- Holds a 22 kg battery down in a mobile robot; a dealer must free it without tools or loose parts.
- Datum: centre of the battery's top; x along it, y across, z up, mm.
- Battery: 390 x 228. Two carrying handles stand 35 high at y ±75, from y 67 to 83 on each side.
- Posts: at x ±222, 15.9 in diameter, tops at z 4.3. Each has an M8 thread for a hand knob with a 16 mm boss, 13 high, under a 40 mm head.
- Foam pads, 48 x 40 x 6, press on the battery at x ±161.
- Load: 650 N upward from the battery over bumps, three times its weight.
- 100 a year.

Lifting the strap off its threads would mean taking both knobs right out. Instead, each M8 stud sits in a 9 mm slot that runs from the middle to one long edge, both on the same side. With the knobs slackened, the strap slides 42 mm sideways, out from under their heads, and lifts away. At 44 mm wide, its leading edge then reaches y 64, just short of the handles at 67.

It is laser-cut from 4.76 mm S235 and stays flat, 480 mm long, resting on the post tops. They set its height, so the 6 mm pads are squeezed to 4.3 however hard the knobs are turned.

The battery pushes at the pads, 61 mm in from the posts: 325 N x 61 mm = 19.8 N m. On a section of 44 x 4.76 mm that is 119 MPa, half the yield. The slots lie at the posts, where bending is least.

The model, in build123d:

```python
"""Battery strap. z = 0 is its underside, on the post tops, 4.3 mm above the battery's top."""

from build123d import *

PLATE = 4.76
CLEAR = {3: 3.4, 4: 4.5, 5: 5.5, 6: 6.6, 8: 9, 10: 10.5, 12: 13.5}  # clearance holes, ISO 273
STRAP_W = 44
STRAP_POST_X = 222


def both(points):
    return [*points, *[(-a, b) for a, b in points]]


# slides out sideways once its two knobs are slackened
with BuildPart() as strap:
    with BuildSketch():
        RectangleRounded(2 * STRAP_POST_X + 36, STRAP_W, 6)
        with Locations(both([(STRAP_POST_X, -STRAP_W / 2)])):
            SlotCenterToCenter(STRAP_W, CLEAR[8], rotation=90, mode=Mode.SUBTRACT)
    extrude(amount=PLATE)

result = strap.part
```
